Tail roller for a small belt conveyor in a classroom, 25 a year.

The belt is 50 mm wide and 2 mm thick and has no guides, so the roller has to keep it in the middle. Between the rollers a beam 45 mm high, centred on the roller's axis, supports the belt, which must just clear the beam's top and underside. The roller turns on a fixed axle by two 6000 ball bearings (10 x 26 x 8 mm). Shoulders on the axle hold their inner rings 42 mm apart, and the outer rings turn with the roller. End plates stand 60 mm apart, inside to inside. To tension the belt, the axle shifts in slots in the end plates, which reach 3 mm outward and 27 mm toward the beam from its normal place. There the beam's end is 28 mm from the axle's centre. Speed is 150 rpm. If the belt jams, its two strands together pull with 1.25 kN.

The beam sets the diameter: 46 mm lifts the belt 0.5 mm clear of it above and below. The length is 58 mm, which leaves 1 mm to each end plate and puts the bearings flush with the roller's ends when they rest against the axle's shoulders.

The roller's 23 mm radius leaves 5 mm to the beam's end. So the axle can use only 8 mm of the slots' 30 mm: 5 mm inward to slacken the belt and 3 mm outward to stretch it. If the belt needs more stretch, the end plates can be slid outward along the beam's T-slots.

A flat belt climbs to the largest diameter, so the roller is crowned. The middle 20 mm is cylindrical, and from there the rim falls by 0.2 mm in radius to each end.

The outer rings turn against a load that stays put, so they would creep in a loose seat. The seats are bored to 25.99 mm for a press fit, 8 mm deep. The 22 mm bore between them leaves a 2 mm shoulder for each ring. A jam puts 625 N on each bearing, and the 10 mm wall round the seats carries that easily. 6061 bar is turned and bored from both ends and left bare.

The model, in build123d:

```python
"""Idler roller."""

from collections import namedtuple
from functools import cache
from build123d import *

LEAD_IN = 0.5
RING_GRIP = -0.01
Bearing = namedtuple("Bearing", "bore outside width")
B6000 = Bearing(10, 26, 8)
ROLLER_D = 46
ROLLER_LONG = 58
ROLLER_BORE = 22
CROWN, CROWN_FLAT = 0.2, 20  # keeps the belt in the middle


def outline(points):
    """A face through points (x, y), or (x, y, r) for a rounded corner."""
    face = Face(Wire.make_polygon([p[:2] for p in points]))
    for x, y, r in (p for p in points if len(p) > 2):
        face = face.fillet_2d(r, [face.vertices().sort_by_distance((x, y, 0))[0]])
    return face if face.normal_at().Z > 0 else -face


def turned(points, mode=Mode.ADD, frame=Location()):
    with BuildSketch(Plane(frame * Plane.XZ.location)) as section:
        add(outline(points))
    revolve(section.sketch, Axis(frame), mode=mode)


def crown():
    """The section of a roller's rim, from its end to its flat middle."""
    half, r = ROLLER_LONG / 2, ROLLER_D / 2 - CROWN
    return [(r - LEAD_IN, half), (r, half - LEAD_IN), (ROLLER_D / 2, CROWN_FLAT / 2)]


@cache
def make_idler_roller():
    half, seat_r = ROLLER_LONG / 2, (B6000.outside + RING_GRIP) / 2
    end = [(ROLLER_BORE / 2, half - B6000.width), (seat_r, half - B6000.width), (seat_r, half - LEAD_IN), (seat_r + LEAD_IN, half), *crown()]
    with BuildPart() as roller:
        turned(end + [(r, -z) for r, z in end[::-1]])
    return roller.part


result = make_idler_roller()
```
